A toy rotor's shaft is driven at up to 15,000 rpm by a pinion 5.55 mm away, with 9 teeth of module 0.3, 20° pressure angle and a profile shift of +0.4; this is the wheel on that shaft. Taking the top of the shaft's 2.8 mm collar as zero, the shaft is 1.46 mm thick with a 1.55 mm knurl from 0 to 1.65 mm, the pinion's teeth span 0.45 to 2.05 mm, and the flange of a bronze bush, 3.2 mm across, faces down at 2.0 mm and takes the rotor's lift of 0.3 N through this piece. The torque is 1.8 mN m at full speed and 2.9 in a jam, there is no lubrication service, and 600,000 are needed a year.

The distance settles the teeth: 2 x 5.55 / 0.3 = 37, less the pinion's 9, leaves 28. A shift of -0.4 balances the pinion's +0.4.

In a jam the teeth carry 2.9 / 4.2 = 0.69 N. Over a 1.3 mm face, with a form factor of 0.3, that is about 6 MPa, low for acetal, which also runs dry against bronze. At this number it is injection moulded, with the teeth wire-cut in the tool.

The 3 mm hub stands on the collar and ends at 1.75 mm, so the rotor lifts 0.25 mm before the hub bears on the bush. Its 1.47 mm bore presses on the knurl, with a tapered mouth to start it. Between hub and rim the web is thinned to 0.8 mm and has five 1 mm holes.

CAD program (FreeCAD, mm):

```python
"""Spur gear. The top of the shaft's collar, zero in the brief, is at z = 18.8 here."""

import FreeCAD as App
import Part
from FreeCAD import Vector
from math import acos, cos, degrees, radians, sin, tan

MODULE = 0.3
GEAR_TEETH = 28
SHIFT = 0.4
DEDENDUM = 1.25
BACKLASH = 0.05
GEAR_BOTTOM, GEAR_H, GEAR_HUB_D, GEAR_HUB_BOTTOM, GEAR_BORE = 19.25, 1.3, 3, 18.8, 1.47
GEAR_HUB_TOP = GEAR_BOTTOM + GEAR_H  # in flight the shaft rises 0.25, until the hub bears on the upper bush's flange
GEAR_WEB, GEAR_DISH_D, GEAR_HOLES, GEAR_HOLE_D = 0.8, 5.6, 5, 1


def polar(radius, angle, z=0):
    return Vector(radius * cos(radians(angle)), radius * sin(radians(angle)), z)


def toothed(teeth, shift, tip_cut=0):
    """Involute teeth of 20 degrees, the first on +x."""
    pitch = MODULE * teeth / 2
    base, tip, root = pitch * cos(radians(20)), pitch + MODULE * (1 + shift) - tip_cut, pitch - MODULE * (DEDENDUM - shift)
    involute = lambda r: degrees(tan(acos(base / r)) - acos(base / r))
    thick = MODULE * (radians(90) + 2 * shift * tan(radians(20))) - BACKLASH
    half = lambda r: degrees(thick / pitch / 2) + involute(pitch) - involute(max(r, base))
    flank = [base, (base + tip) / 2, tip]
    edges = []
    for k in range(teeth):
        at = 360 * k / teeth
        rising = [polar(r, at - half(r)) for r in flank]
        falling = [polar(r, at + half(r)) for r in reversed(flank)]
        root_start, root_end = polar(root, at + half(root)), polar(root, at + 360 / teeth - half(root))
        edges += [
            Part.LineSegment(polar(root, at - half(root)), rising[0]).toShape(),
            Part.Arc(*rising).toShape(),
            Part.Arc(rising[-1], polar(tip, at), falling[0]).toShape(),
            Part.Arc(*falling).toShape(),
            Part.LineSegment(falling[-1], root_start).toShape(),
            Part.Arc(root_start, polar(root, at + 180 / teeth), root_end).toShape(),
        ]
    return Part.Face(Part.Wire(edges))


def make_spur_gear():
    middle = GEAR_BOTTOM + GEAR_H / 2
    hub_h = GEAR_HUB_TOP - GEAR_HUB_BOTTOM
    hub_base = Vector(0, 0, GEAR_HUB_BOTTOM)

    wheel = toothed(GEAR_TEETH, -SHIFT)
    wheel.translate(Vector(0, 0, GEAR_BOTTOM))
    gear = wheel.extrude(Vector(0, 0, GEAR_H))
    for way in (1, -1):
        dish = Part.makeCylinder(GEAR_DISH_D / 2, GEAR_H - GEAR_WEB / 2,
                                 Vector(0, 0, middle + way * GEAR_WEB / 2), Vector(0, 0, way))
        gear = gear.cut(dish)
    gear = gear.fuse(Part.makeCylinder(GEAR_HUB_D / 2, hub_h, hub_base)).removeSplitter()

    holes = [polar((GEAR_HUB_D + GEAR_DISH_D) / 4, 360 * k / GEAR_HOLES, GEAR_BOTTOM) for k in range(GEAR_HOLES)]
    for hole in holes:
        gear = gear.cut(Part.makeCylinder(GEAR_HOLE_D / 2, GEAR_H, hole))
    gear = gear.cut(Part.makeCylinder(GEAR_BORE / 2, hub_h, hub_base))
    mouth = (GEAR_BORE + 0.3) / 2
    gear = gear.cut(Part.makeCone(mouth, mouth - 0.4 * tan(radians(30)), 0.4, hub_base))
    return gear.removeSplitter()


result = make_spur_gear()
Part.show(result)
```
